All of a robot's connections enter through one panel at the rear of its base. Dimensions run from the middle of the box face's lower edge.

**Box face:** about 277 mm wide at its narrowest and 207 mm high, with eight M5 threads: at 0 and ±131 mm across, 7 and 198 mm up, and at ±132 mm across, 102 mm up. A gasket lies between. Its opening spans ±124 mm across and 15 to 191 mm up, and everything behind the panel must fit through it.

**To be carried:**
- rectangular power socket: cut-out 46 × 92, four M4 on 56 × 108, flange 70 × 124
- round signal socket, 28 mm thread, 40 mm front
- two air couplings and a spare port, 14 mm thread, 21 mm front
- inside, a battery board 84 × 64 on four M3 spacers, 72 × 52 apart

Plugs are pulled by hand. IP54, 400 a year.

This is a flat plate full of holes, so it is laser cut in one pass from 3 mm DC01. Zinc plating is its only finish, which leaves it conductive for earthing. The outline is 276 × 206 mm, just inside the box face.

The big socket stands 28 mm right of the middle, seen from behind. To its right the two air couplings and the spare port form a column at 36 mm pitch, which leaves 15 mm between their fronts for fingers. The signal socket sits low on the left.

The battery board goes above that socket, on the inside, where only its four screws show. It clears the power socket's cut-out by 35 mm and stays within the gasket's opening, so the panel comes off with everything mounted.

The round fittings' holes are 0.5 mm over their threads, and nuts behind the sheet hold them.

The model, in build123d:

```python
"""Connector panel, placed as on the robot: z = 0 is the base's underside, 8 mm below the box face's lower edge, and y = 0 is the face's middle.
+x points forward and +y to the left, seen from behind; the sheet lies between x = -368 and -365."""

import math
from collections import namedtuple
from build123d import *

STOCK = 3
LEAD_IN = 0.5
BACKLASH = 0.04
PRESSURE_ANGLE = 20
DEDENDUM = 1.25
Thread = namedtuple("Thread", "pitch clearance head key counterbore")
METRIC = {3: Thread(0.5, 3.4, 5.5, 2.5, 6.5), 4: Thread(0.7, 4.5, 7, 3, 8), 5: Thread(0.8, 5.5, 8.5, 4, 10), 6: Thread(1, 6.6, 10, 5, 11),
          8: Thread(1.25, 9, 13, 6, 15), 10: Thread(1.5, 11, 16, 8, 18), 12: Thread(1.75, 13.5, 18, 10, 20),
          16: Thread(2, 17.5, 24, 14, 26), 20: Thread(2.5, 22, 30, 17, 33)}
POINT_ANGLE, CUTTER_RADIUS = 140, 10
Flat = namedtuple("Flat", "name at length width over", defaults=(STOCK + 1,))
Seat = namedtuple("Seat", "name at d depth cored fit over boss lead", defaults=(0, False, 0, 0, LEAD_IN))
Drilled = namedtuple("Drilled", "name at d depth counterbore over", defaults=(0, 0))
Tapped = namedtuple("Tapped", "name at size depth through pitch", defaults=(0, 0))
Reamed = namedtuple("Reamed", "name at d depth")
Keyseat = namedtuple("Keyseat", "name at length width depth")
LeadIn = namedtuple("LeadIn", "name at d")
Notch = namedtuple("Notch", "name at length depth", defaults=(1,))  # a home mark: a V-groove along the plane's x
Flats = namedtuple("Flats", "name at across depth")  # a hexagon on the end of a shaft
MitreTeeth = namedtuple("MitreTeeth", "name at gear turn")  # the plane lies at the apex; the first gap stands that share of a pitch from its x
Panel = namedtuple("Panel", "corners holes folds taps windows", defaults=((), (), (), ()))
Sheet = namedtuple("Sheet", "thickness plane panel")
Lobes = namedtuple("Lobes", "circles")  # an outline of overlapping circles (u, v, diameter)


def polar(radius, angle, centre=(0, 0)):
    return centre[0] + radius * math.cos(math.radians(angle)), centre[1] + radius * math.sin(math.radians(angle))


def ring(diameter, count, first=0, centre=(0, 0)):
    return [polar(diameter / 2, first + 360 * k / count, centre) for k in range(count)]


def four(u, v, centre=(0, 0)):
    return [(centre[0] + a * u, centre[1] + b * v) for a, b in ((1, 1), (-1, 1), (-1, -1), (1, -1))]


def rectangle(u0, u1, v0, v1, radius=0):
    return [(u0, v0, radius), (u1, v0, radius), (u1, v1, radius), (u0, v1, radius)]


BOX_REAR = -365
BOX_LOW = 8
BOX_TOP = 213
PANEL_THICK, PANEL_OUTLINE = 3, rectangle(-138, 138, BOX_LOW, BOX_TOP + 1, 5)
PANEL_SCREWS = [(y, z) for y in (-131, 0, 131) for z in (BOX_LOW + 7, BOX_TOP - 7)] + [(-132, 110), (132, 110)]
MAIN_SOCKET, MAIN_SOCKET_WINDOW, MAIN_SOCKET_SCREWS = (-28, 92), (46, 92), (28, 54)
USER_SOCKET, USER_SOCKET_D, AIR_INLETS, FIELDBUS_PORT, AIR_D = (82, 58), 28, [(-92, 62), (-92, 98)], (-92, 134), 14
BOARD_AT = (72, 156)
BOARD_SCREWS = four(36, 26)
BOARD_SPOTS = [(BOARD_AT[0] + u, BOARD_AT[1] + v) for u, v in BOARD_SCREWS]


def holes(spots, d):
    return [(u, v, d) for u, v in spots]


CONNECTOR_PANEL = Sheet(PANEL_THICK, Plane.YZ.offset(BOX_REAR - PANEL_THICK), Panel(
    PANEL_OUTLINE,
    [*holes(PANEL_SCREWS, METRIC[5].clearance), *holes([*AIR_INLETS, FIELDBUS_PORT], AIR_D + 0.5), (*USER_SOCKET, USER_SOCKET_D + 0.5), *holes(BOARD_SPOTS, METRIC[3].clearance),
     *holes(four(*MAIN_SOCKET_SCREWS, MAIN_SOCKET), METRIC[4].clearance)],
    windows=[rectangle(MAIN_SOCKET[0] - MAIN_SOCKET_WINDOW[0] / 2, MAIN_SOCKET[0] + MAIN_SOCKET_WINDOW[0] / 2, MAIN_SOCKET[1] - MAIN_SOCKET_WINDOW[1] / 2, MAIN_SOCKET[1] + MAIN_SOCKET_WINDOW[1] / 2, 3)]))


def outline(corners):
    """A face in the XY plane from corners (u, v) or (u, v, radius), or from lobes."""
    if isinstance(corners, Lobes):
        return (Sketch() + [disc(d, (u, v)) for u, v, d in corners.circles]).face()
    points = [Vector(c[0], c[1]) for c in corners]
    if sum(a.cross(b).Z for a, b in zip(points, points[1:] + points[:1])) < 0:
        points, corners = points[::-1], corners[::-1]
    turns = []
    for k, point in enumerate(points):
        back, ahead = (points[k - 1] - point).normalized(), (points[(k + 1) % len(points)] - point).normalized()
        radius, half = sum(corners[k][2:]), math.radians(back.get_angle(ahead)) / 2
        if radius:
            middle = point + (back + ahead).normalized() * (radius / math.sin(half) - radius)
            turns.append((point + back * radius / math.tan(half), middle, point + ahead * radius / math.tan(half)))
        else:
            turns.append((point,))
    edges = []
    for turn, following in zip(turns, turns[1:] + turns[:1]):
        edges += [Edge.make_three_point_arc(*turn)] if len(turn) == 3 else []
        edges += [Edge.make_line(turn[-1], following[0])] if (following[0] - turn[-1]).length > 1e-6 else []
    return Face(Wire(edges))


def disc(diameter, spot=(0, 0)):
    return Face(Wire.make_circle(diameter / 2, Plane((*spot, 0))))


def section(profile):
    """A half section (radius, z) that is revolved about Z."""
    return Plane.XZ * outline(profile)


def prism(face, axis, start, end, taper=0, edge=0):
    """A sketch drawn along X, Y or Z from one level to another, with draft and a round on its far rim."""
    plane = {"X": Plane.YZ.offset(start), "Y": Plane.XZ.offset(-start), "Z": Plane.XY.offset(start)}[axis]
    way = Vector(*[(end - start) * (k == axis) for k in "XYZ"])
    placed = plane * face
    placed = placed if placed.normal_at().dot(way) > 0 else -placed
    solid = Solid.extrude_taper(placed, way, taper) if taper else Solid.extrude(placed, way)
    return solid.fillet(edge, solid.faces().sort_by(Axis((0, 0, 0), way))[-1].edges()) if edge else solid


def lathe(profile):
    """A solid of revolution about Z from (radius, z) points."""
    return Solid.revolve(section([p for p, q in zip(profile, profile[1:] + profile[:1]) if p[:2] != q[:2]]), 360, Axis.Z)


def drill_point(diameter):
    return diameter / 2 / math.tan(math.radians(POINT_ANGLE / 2))


def tap_drill(hole):
    """Pitch, drill and drilled depth of a tapped hole."""
    pitch = hole.pitch or METRIC[hole.size].pitch
    return pitch, round((hole.size - pitch) * 20) / 20, hole.through or hole.depth + 2 * pitch


def hollow(feature):
    """The metal that a feature takes away, below and above the XY plane."""
    f, kind = feature, type(feature)
    if kind is Flat:
        return prism(outline(rectangle(-f.length / 2, f.length / 2, -f.width / 2, f.width / 2, CUTTER_RADIUS + 0.5)), "Z", 0, f.over)
    if kind is Keyseat:
        return prism(outline(rectangle(-f.length / 2, f.length / 2, -f.width / 2, f.width / 2, f.width / 2)), "Z", -f.depth, 1)
    if kind is Flats:
        return prism(Face(disc(2 * f.across).outer_wire(), [hexagon(f.across).outer_wire()]), "Z", -f.depth, 0)
    if kind is MitreTeeth:
        return Rot(180, 0, 0) * Compound(mitre_gaps(f.gear, f.turn))
    if kind is Notch:
        ends = [Pos(side * f.length / 2, 0) * lathe([(0, -f.depth), (f.depth + 1, 1), (0, 1)]) for side in (-1, 1)]
        return prism(outline([(0, -f.depth), (f.depth + 1, 1), (-f.depth - 1, 1)]), "X", -f.length / 2, f.length / 2).fuse(*ends)
    if kind is LeadIn:
        wall = [(f.d / 2 - LEAD_IN, -2 * LEAD_IN), (f.d / 2 + LEAD_IN, 0)]
    elif kind is Seat:
        lead = f.lead * f.fit
        wall = [(f.d / 2, -f.depth), (f.d / 2, -lead), (f.d / 2 + lead, 0), (f.d / 2 + lead, f.over)]
    elif kind is Drilled:
        wall = [(f.d / 2, -f.depth), (f.d / 2, 0), (f.counterbore / 2, 0), (f.counterbore / 2, f.over)] if f.counterbore else [(f.d / 2, -f.depth), (f.d / 2, 0)]
    elif kind is Reamed:
        wall = [(0, -f.depth - 1 - drill_point(f.d)), (f.d / 2 - 0.1, -f.depth - 1), (f.d / 2 - 0.1, -f.depth), (f.d / 2, -f.depth), (f.d / 2, 0)]
    else:
        _, core, deep = tap_drill(f)
        wall = [(0, -deep - drill_point(core)), (core / 2, -deep), (core / 2, -f.depth), (f.size / 2, -f.depth), (f.size / 2, 0)][(deep == f.depth) * 2:]
    middle = f.boss / 2 if kind is Seat else 0
    return lathe([(middle, wall[0][1]), *wall, (middle, wall[-1][1])])


def machine(features):
    """Cuts faces, seats and holes into the piece that is being built."""
    tools = [plane.location * tool for feature in features for tool in [hollow(feature)] for plane in feature.at]
    if tools:
        add(tools, mode=Mode.SUBTRACT)


def mitre_flank(g, count=7):
    """One side of the tooth gap on +X, from the root to above the tip: points at z = 1 on the rays from the apex. The flank is a spherical involute with a straight foot."""
    pitch, reach = math.pi / 4, g.module * g.count / math.sqrt(2)
    base = math.asin(math.sin(pitch) * math.cos(math.radians(PRESSURE_ANGLE)))
    root, top = (pitch + math.atan(height * g.module / reach) for height in (-DEDENDUM, 1.1))
    involute = lambda cone: math.acos(math.cos(cone) / math.cos(base)) / math.sin(base) - math.acos(math.tan(base) / math.tan(cone))
    half_gap = lambda cone: (math.pi * g.module / 2 + BACKLASH) / (g.module * g.count) + involute(cone) - involute(pitch)
    cones = [base + (top - base) * (k / (count - 1)) ** 1.5 for k in range(count)]
    flank = [Vector(*polar(math.tan(cone), math.degrees(half_gap(cone))), 1) for cone in cones]
    return [Vector(math.tan(root), flank[0].Y * math.cos(base) / math.cos(root), 1), *flank]


def mitre_gaps(g, turn):
    """What the cutter takes away; the first gap stands that share of a pitch from +X."""
    heel, left = g.module * g.count / 2, mitre_flank(g)
    right = [Vector(p.X, -p.Y, 1) for p in left]
    straight = [Edge.make_line(*ends) for ends in (left[:2], right[:2], (left[0], right[0]), (left[-1], right[-1]))]
    rim = Wire([*straight, Edge.make_spline(left[1:]), Edge.make_spline(right[1:])])
    gap = Solid.make_loft([scale(rim, z, about=(0, 0, 0), mode=Mode.PRIVATE).wire() for z in (heel / 2, heel + 1.2 * g.module)], ruled=True)
    return [Rot(0, 0, 360 * (k + turn) / g.count) * gap for k in range(g.count)]


def hexagon(across):
    return outline(ring(across / math.cos(math.pi / 6), 6))


def fold_frame(fold):
    """Where a fold's panel would start if it were not bent: v points away from the parent."""
    start, end = Vector(*fold.start[:2]), Vector(*fold.end[:2])
    return Plane((start + end) / 2, x_dir=start - end).location


def panel_face(panel):
    cuts = [disc(d, (u, v)) for u, v, d in panel.holes] + [outline(window) for window in panel.windows]
    return Face(outline(panel.corners).outer_wire(), [cut.outer_wire() for cut in cuts])


def panels(sheet):
    """Each panel of a bent sheet with its place, and each bend as a solid."""
    t, flats, bends = sheet.thickness, [(sheet.panel, sheet.plane.location)], []
    for panel, place in flats:
        for fold in panel.folds:
            radius, width, edge = fold.radius or t, math.dist(fold.start[:2], fold.end[:2]), place * fold_frame(fold)
            centre = t + radius if fold.angle > 0 else -radius
            cut = Plane.XZ * outline(rectangle(-width / 2, width / 2, 0, t))
            bends.append(edge * Solid.revolve(cut, abs(fold.angle), Axis((0, 0, centre), (fold.angle, 0, 0))))
            flats.append((fold.panel, edge * Pos(0, 0, centre) * Rot(fold.angle, 0, 0) * Pos(0, 0, -centre)))
    return flats, bends


def sheet_threads(sheet):
    t = sheet.thickness
    return [Tapped("thread", [Plane(place * Pos(u, v, t))], size, t, t) for panel, place in panels(sheet)[0] for u, v, size in panel.taps]


sheet = CONNECTOR_PANEL
features = ()

flats, bends = panels(sheet)
with BuildPart() as piece:
    for panel, place in flats:
        extrude(place * panel_face(panel), sheet.thickness, dir=Plane(place).z_dir)
    for bend in bends:
        add(bend)
    machine([*sheet_threads(sheet), *features])

result = piece.part
```
